Four folding arms carry the rotors of a 63 g quadcopter; this shape serves two corners, so 400,000 are needed a year. Datum is where the motor axis (x, outward) and the upright rotor axis meet. The arm pivots at (-49, 2.5) on a 4.0 mm post, in a slot 5.0 mm high centred on the motor axis, and swings 120°. Folded, its side meets a wall 2.2 mm from the pivot; open, the heel of its root rests on one 4.7 mm from the pivot. It houses a motor of 7 × 16 mm with its front face at x = -9, which needs cooling air, and a crown gear 11.6 mm across with its back 2.6 mm above the datum. It also holds the upper bush of the rotor shaft, 3 mm across and 2 mm long. The rotor's hub turns 5.5 mm above the datum. Two pegs of a rotor guard plug in from above, at (5.1, 1.1) and (3.7, -3.7). A cover closes the arm from below, held by three thread-forming screws of 1.2 × 4 mm and, on the front arm, a fourth at the outer end. Its sprung tail is the detent that holds the arm open or folded. The cover also carries the leg: a landing brings 3 N up, 3.8 mm beyond the rotor axis. Two motor leads, 0.6 mm thick, must pass the hinge.

The landing gives 3 N × 53 mm = 160 N·mm at the hinge, so I use a deep channel, open below: 9.2 mm wide and high, with walls of 1.0 mm. It is moulded in ABS and everything inside draws downward.

Two ribs with 6.92 mm seats grip the 7 mm motor, and end ribs fix it lengthwise with 0.12 mm of play. Above it are five vent slots; flutes in both side walls lead the air down past the can.

At the outer end the channel opens into a round pod with 0.3 mm of room round the gear. The bush is pressed into a six-sided seat in the roof. Its flats crush a little, so it grips across the moulding's tolerance.

The root thins to an eye 4.8 mm high with a 4.2 mm bore. Below, the eye's rim is cut back round a central hub, and the leads wrap round that hub as the arm folds. Posts beside the pod and at the root, and a solid beak at the outer end, take the cover's screws.

CAD program (build123d, mm):

```python
"""Arm A."""

import functools
import math
from build123d import *

WALL = 0.9  # beside the flutes and round the bush
ARM_WALL = 1.0
COVER_WALL = 1.0
ARM_ROOF = 0.95
DRAFT = 0.6
SLOPE = math.tan(math.radians(DRAFT))
GAP = 0.1  # between neighbouring mouldings
LEAD_IN = 0.3
ARM_PILOT = 0.95
COVER_SCREW_L = 4
TIP_ROOM = 0.6
ARM_HALF, ARM_TOP, NECK_TOP = 4.6, 4.6, 2.4
CHANNEL = ARM_HALF - ARM_WALL
FLUTE_W, FLUTE_HALF = 1.4, ARM_HALF - WALL  # under each vent, flutes in both walls lead the air down past the motor
STEP_X, STEP_SKEW, STEP_RUN = -38, 15, 1.4
PIVOT, EYE_R, EYE_HUB_R, PIVOT_D, PIVOT_PLAY = (-49, 2.5), 4.6, 3.05, 4.0, 0.2
HEEL_X, CHANNEL_END, REBATE_Z = -47, -46.8, -1.0
GROOVE_X, GROOVE_W, GROOVE_DEPTH = -30.6, 1.0, 0.3
VENTS, VENT_X, VENT_PITCH, VENT_W, VENT_L = 5, -18.3, 2.2, 1.0, 5.4
WINDOW_X, WINDOW_W, WINDOW_L = -10.5, 3.0, 6.8
POD_R, POD_SHOULDER, POD_TOP, POD_CROWN_R, POD_ROOF, POD_ROOM_R = 7.15, 3, 5.3, 4.8, 2.8, 6.1
DISH = [(2.4, POD_TOP), (2.5, 4.3), (3.6, 4.3), (4.1, POD_TOP)]
BEAK, BEAK_TURN, BEAK_BOTTOM, BEAK_TOP = [(2.6, 3.3), (5.3, 4.6), (11.4, 1.45)], -16, -3.3, 4.0
TAB_ROOT, TAB_REACH, TAB_HALF, TONGUE_HALF = 4.6, 8.4, 1.7, 3.6  # where the cover bears under the beak
GUARD_SOCKET, GUARD_AF, GUARD_BEVEL = (4.6, 2.5), 1.9, 0.25
LUG, LUG_D, LUG_BOTTOM, LUG_TOP, POST_D, POST_TOP = (-6.2, 5.1), 3.4, -3.1, -1.9, 2.9, 2.3
ROOT_SCREW_X = -33
COVER_TOP = -ARM_TOP + COVER_WALL
MOTOR_D = 7
MOTOR_L = 16
MOTOR_NOSE = 2.5
MOTOR_X, CRADLES, CRADLE_T = -9, (-12.7, -23.9), 1.2
PRESS = 0.08
PLAIN_PRESS = 0.06
SHAFT_D = 1.5
BUSH_D = 3
BUSH_L = 2
GEAR_RELIEF = 0.25  # of the pod's roof over the crown gear; the upper bush stands proud of it
UP, DOWN = 1, -1  # the way in which a drafted feature narrows
SIDES = (1, -1)
ON_BASE = (Align.CENTER, Align.CENTER, Align.MIN)


def outline(points, at=0.0, inset=0.0, plane=Plane.XY):
    """A sketch through corners (x, y) or (x, y, radius), with every side moved in by inset."""
    count = len(points)
    corners = [Vector(*p[:2]) for p in points]
    turn = math.copysign(1, sum(corners[k - 1].cross(corners[k]).Z for k in range(count)))
    runs = []
    for k, corner in enumerate(corners):
        a, b = (corner - corners[k - 1]).normalized(), (corners[(k + 1) % count] - corner).normalized()
        mitre = Vector(-a.Y - b.Y, a.X + b.X) * (turn / (1 + a.dot(b)))
        corner = corner + mitre * inset
        if len(points[k]) == 2:
            runs.append([corner])
            continue
        convex = math.copysign(1, a.cross(b).Z) * turn
        radius = points[k][2] - inset * convex
        reach = radius * abs(a.cross(b).Z) / (1 + a.dot(b))
        runs.append([corner - a * reach, corner + (mitre - mitre.normalized()) * (radius * convex), corner + b * reach])
    edges = []
    for k, run in enumerate(runs):
        edges += [Edge.make_three_point_arc(*run)] if len(run) == 3 else []
        edges.append(Edge.make_line(run[-1], runs[(k + 1) % count][0]))
    return plane.offset(at).from_local_coords(Face(Wire(edges)))


def pad(points, z0, z1, narrows=0, true_at=None, inset=0.0, plane=Plane.XY, mode=Mode.ADD):
    """Extrudes an outline from z0 to z1, with draft if it narrows UP or DOWN; it has its size at true_at, else at its wide end."""
    if not narrows:
        return extrude(outline(points, z0, inset, plane), z1 - z0, dir=plane.z_dir, mode=mode)
    true_at = (z0 if narrows == UP else z1) if true_at is None else true_at
    return loft([outline(points, z, inset + narrows * (z - true_at) * SLOPE, plane) for z in (z0, z1)], ruled=True, mode=mode)


def pocket(*args, **more):
    return pad(*args, **more, mode=Mode.SUBTRACT)


def boss(d, z0, z1, narrows=0, mode=Mode.ADD):
    """A round boss at each of the current locations; with draft, d holds at its narrow end."""
    wide = d / 2 + (z1 - z0) * SLOPE
    with Locations((0, 0, z0)):
        if narrows:
            Cone(*((wide, d / 2) if narrows == UP else (d / 2, wide)), z1 - z0, align=ON_BASE, mode=mode)
        else:
            Cylinder(d / 2, z1 - z0, align=ON_BASE, mode=mode)


def bore(d, z0, z1, narrows=0):
    boss(d, z0, z1, narrows, Mode.SUBTRACT)


def press_seat(d, z0, z1, press=PRESS):
    """A six-sided seat for a round part: its flats crush into its corners, so that it grips at either end of the moulding's tolerance."""
    pocket([swung([((d - press) / math.sqrt(3), 0)], angle)[0] for angle in range(0, 360, 60)], z0, z1)


def lead_in(d, z, into, size=LEAD_IN):
    """Chamfers the mouth at z of a bore that runs UP or DOWN from there."""
    with Locations((0, 0, min(z, z + into * size))):
        Cone(*(d / 2 + size, d / 2)[::into], size, align=ON_BASE, mode=Mode.SUBTRACT)


def turned(profile, mode=Mode.ADD):
    """Revolves (radius, z) corners about z."""
    return revolve(outline(profile, plane=Plane.XZ), Axis.Z, mode=mode)


def rect(x0, x1, y0, y1, *radius):
    return [(x0, y0, *radius), (x1, y0, *radius), (x1, y1, *radius), (x0, y1, *radius)]


def flip(points, sx=1, sy=1):
    return [(sx * x, sy * y, *r) for x, y, *r in points]


def both(half):
    """The whole outline from its half on the +x side."""
    return half + flip(half, sx=-1)[::-1]


def lengthwise(half):
    """The whole outline from its half on the +y side."""
    return half + flip(half, sy=-1)[::-1]


def swung(points, angle, to=(0, 0)):
    c, s = math.cos(math.radians(angle)), math.sin(math.radians(angle))
    return [(to[0] + x * c - y * s, to[1] + x * s + y * c, *r) for x, y, *r in points]


HEEL = (HEEL_X - PIVOT[0], -ARM_HALF - PIVOT[1])  # the corner of the arm's root, from the pivot
HEEL_ANGLE = math.degrees(math.atan2(HEEL[1], HEEL[0]) - math.acos(EYE_R / math.hypot(*HEEL)))  # where its face leaves the eye
TAB_SCREW = swung([(TAB_REACH, 0)], BEAK_TURN)[0]
TAB_PLAN = swung(lengthwise([(TAB_ROOT, TAB_HALF), (TAB_REACH + TAB_HALF, TAB_HALF, TAB_HALF - GAP)]), BEAK_TURN)


@functools.cache
def arm_form(beak=True):
    """Beam, root and pod as one solid of the arm's full height."""
    heel_end = swung([(EYE_R, 0)], HEEL_ANGLE, PIVOT)[0]
    flank_start = (PIVOT[0] + math.sqrt(EYE_R**2 - (ARM_HALF - PIVOT[1]) ** 2), ARM_HALF)

    def plan(z):
        grow = (ARM_TOP - z) * SLOPE
        with BuildSketch(Plane.XY.offset(z)) as sketch:
            with BuildLine():
                Polyline(flank_start, (0, ARM_HALF), (0, -ARM_HALF), (HEEL_X, -ARM_HALF), heel_end)
                ThreePointArc(heel_end, (PIVOT[0], PIVOT[1] + EYE_R), flank_start)
            make_face()
            if grow:
                offset(amount=grow, kind=Kind.INTERSECTION)
        return sketch.sketch

    with BuildPart() as form:
        loft([plan(-ARM_TOP), plan(ARM_TOP)], ruled=True)
        foot = POD_R + (POD_SHOULDER + ARM_TOP) * SLOPE
        turned([(0, -ARM_TOP), (foot, -ARM_TOP), (POD_R, POD_SHOULDER), (POD_CROWN_R + 0.4, POD_TOP - 0.5, 0.3), (POD_CROWN_R, POD_TOP), *DISH[::-1], (0, POD_TOP)])
        pad(swung(lengthwise(BEAK), BEAK_TURN), -ARM_TOP, BEAK_TOP, UP, BEAK_TOP)
    return form.part


def step_wedge(way, reach=15, mode=Mode.ADD):
    """What takes the root down to the neck's height above (UP) or below (DOWN); the step is skewed."""
    plane = Plane((STEP_X, 0, 0), x_dir=swung([(1, 0)], -STEP_SKEW)[0], z_dir=swung([(0, -1)], -STEP_SKEW)[0])
    run = STEP_RUN / (ARM_TOP - NECK_TOP)
    return pad(flip([(run, ARM_TOP + 1), (-STEP_RUN, NECK_TOP), (-25, NECK_TOP), (-25, ARM_TOP + 1)], sy=way), -reach, reach, plane=plane, mode=mode)


@functools.cache
def arm_room():
    """The channel that is open below, from the root to the pod."""
    with BuildPart() as room:
        pad(rect(CHANNEL_END, -3, -CHANNEL, CHANNEL), -ARM_TOP, ARM_TOP - ARM_ROOF, UP, ARM_TOP)
        with Locations(PIVOT):
            bore(2 * EYE_HUB_R, -ARM_TOP, ARM_TOP, DOWN)
        knee = STEP_X + ARM_HALF * math.tan(math.radians(STEP_SKEW))
        pocket([(knee + 0.4, ARM_TOP - ARM_ROOF), (knee - 1, NECK_TOP - ARM_WALL), (-55, NECK_TOP - ARM_WALL), (-55, ARM_TOP), (knee + 0.4, ARM_TOP)], -5, 5, plane=Plane.XZ)
        pocket(rect(-POD_R + 1.7, 0, -5, 5), POD_ROOF, ARM_TOP)
        boss(2 * POD_ROOM_R, -ARM_TOP, POD_ROOF, UP)
        for k in range(VENTS):
            x = VENT_X + (k - (VENTS - 1) / 2) * VENT_PITCH
            pad(rect(x - FLUTE_W / 2, x + FLUTE_W / 2, -FLUTE_HALF, FLUTE_HALF), -ARM_TOP, ARM_TOP - ARM_ROOF, UP, ARM_TOP)
    return room.part


def cradle(x, seat_d):
    """A rib across the channel with a seat that is open below."""
    with BuildPart() as rib:
        pad(rect(x - CRADLE_T / 2, x + CRADLE_T / 2, -CHANNEL - 0.4, CHANNEL + 0.4), -1.2, ARM_TOP - WALL / 2, DOWN)
        with BuildSketch(Plane.YZ.offset(x)):
            Circle(seat_d / 2)
            Polygon(*both([(seat_d / 2, 0), (seat_d / 2, -0.5), (seat_d / 2 + 0.4, -2)]), align=None)
        extrude(amount=1, both=True, mode=Mode.SUBTRACT)
    return rib.part


@functools.cache
def make_arm_a():
    """Left front and right rear."""
    with BuildPart() as rebate:  # the leads wrap round the eye's hub here
        pad(rect(-60, CHANNEL_END + 0.1, -10, 10), -ARM_TOP, REBATE_Z)
        with Locations(PIVOT):
            bore(2 * EYE_HUB_R, -ARM_TOP, ARM_TOP, DOWN)
    with BuildPart() as beak_room:
        pad(swung(rect(0, 15, -8, 8), BEAK_TURN), -ARM_TOP, BEAK_BOTTOM)
        with Locations((0, 0, -ARM_TOP)):
            Cone(POD_R + (POD_SHOULDER + ARM_TOP) * SLOPE, POD_R + (POD_SHOULDER + ARM_TOP) * SLOPE + 0.1, ARM_TOP + POD_ROOF, align=ON_BASE, mode=Mode.SUBTRACT)
    with BuildPart() as arm:
        add(arm_form())
        for way in (UP, DOWN):
            step_wedge(way, mode=Mode.SUBTRACT)
        pocket(swung(lengthwise([BEAK[0], BEAK[1], (POD_R + 1, BEAK[1][1])]), BEAK_TURN), BEAK_TOP, POD_TOP + 1)
        pocket(rect(GROOVE_X - GROOVE_W / 2, GROOVE_X + GROOVE_W / 2, -5, 5), ARM_TOP - GROOVE_DEPTH, ARM_TOP)
        for side in SIDES:
            pad(flip(rect(LUG[0] - POST_D / 2, LUG[0] + POST_D / 2, 3, LUG[1] + POST_D / 2, POST_D / 2 - 0.1), sy=side), LUG_TOP, POST_TOP, UP, POST_TOP)
        add([arm_room(), rebate.part, beak_room.part], mode=Mode.SUBTRACT)
        pocket(rect(LUG[0] - LUG_D / 2 - GAP, LUG[0] + LUG_D / 2 + GAP, -8, 8), -ARM_TOP, LUG_TOP)
        pocket(rect(0, POD_R + 1, -TONGUE_HALF - GAP, TONGUE_HALF + GAP), -ARM_TOP, COVER_TOP)
        pocket(TAB_PLAN, -ARM_TOP, LUG_TOP, inset=-GAP)
        with Locations(TAB_SCREW):
            bore(ARM_PILOT, LUG_TOP, POD_ROOF, UP)

        # Motor cradles, stops and the root's screw boss
        add([cradle(x, MOTOR_D - PRESS) for x in CRADLES])
        add([cradle(MOTOR_X + CRADLE_T / 2 + 0.02, MOTOR_NOSE + 2), cradle(MOTOR_X - MOTOR_L - GAP - CRADLE_T / 2, MOTOR_D - 2)])
        with Locations((ROOT_SCREW_X, 0)):
            boss(POST_D, LUG_TOP, ARM_TOP - WALL / 2, DOWN)
        pad(rect(ROOT_SCREW_X, ROOT_SCREW_X + 3.5, -CRADLE_T / 2, CRADLE_T / 2), 0.6, ARM_TOP - WALL / 2)  # braces the boss against the detent's spring
        with Locations(LUG, (LUG[0], -LUG[1]), (ROOT_SCREW_X, 0)):
            bore(ARM_PILOT, LUG_TOP, LUG_BOTTOM + COVER_SCREW_L + TIP_ROOM)

        with BuildSketch(Plane.XY.offset(ARM_TOP - WALL - 0.4)):
            with Locations((VENT_X, 0)):
                with GridLocations(VENT_PITCH, 1, VENTS, 1):
                    RectangleRounded(VENT_W, VENT_L, 0.3)
            with Locations((WINDOW_X, 0)):
                Rectangle(WINDOW_W, WINDOW_L)
        extrude(amount=2, mode=Mode.SUBTRACT)
        with BuildSketch(Plane.XY.offset(POD_ROOF)):  # sockets for the pegs of a rotor guard
            with Locations(swung([GUARD_SOCKET, (GUARD_SOCKET[0], -GUARD_SOCKET[1])], BEAK_TURN)):
                RegularPolygon(GUARD_AF / 2, 6, major_radius=False, rotation=BEAK_TURN + 30)
        extrude(amount=2, mode=Mode.SUBTRACT)
        for centre in swung([GUARD_SOCKET, (GUARD_SOCKET[0], -GUARD_SOCKET[1])], BEAK_TURN):
            mouth = [swung([(GUARD_AF / math.sqrt(3), 0)], BEAK_TURN + angle, centre)[0] for angle in range(30, 390, 60)]
            loft([outline(mouth, BEAK_TOP - GUARD_BEVEL), outline(mouth, BEAK_TOP, -GUARD_BEVEL)], ruled=True, mode=Mode.SUBTRACT)

        with BuildPart(mode=Mode.SUBTRACT):  # the pod's roof is cored out
            boss(2 * POD_ROOM_R - 1, POD_ROOF, POD_ROOF + 0.45)
            bore(BUSH_D + 2 * WALL, POD_ROOF, POD_TOP)
            pocket(swung(rect(1.4, 8, -8, 8), BEAK_TURN), POD_ROOF, POD_TOP)
            pocket(rect(-8, -4.3, -8, 8), POD_ROOF, POD_TOP)
        lead_in(2 * (POD_ROOM_R - GEAR_RELIEF), POD_ROOF, UP, GEAR_RELIEF)
        press_seat(BUSH_D, POD_ROOF, POD_ROOF + BUSH_L, PLAIN_PRESS)
        lead_in(BUSH_D - 2 * PRESS, POD_ROOF + GEAR_RELIEF, UP)
        bore(SHAFT_D + 0.5, POD_ROOF, POD_TOP)
        with Locations(PIVOT):
            bore(PIVOT_D + PIVOT_PLAY, -NECK_TOP, NECK_TOP, UP)
            lead_in(PIVOT_D + PIVOT_PLAY, NECK_TOP, DOWN)
    return arm.part


result = make_arm_a()
```
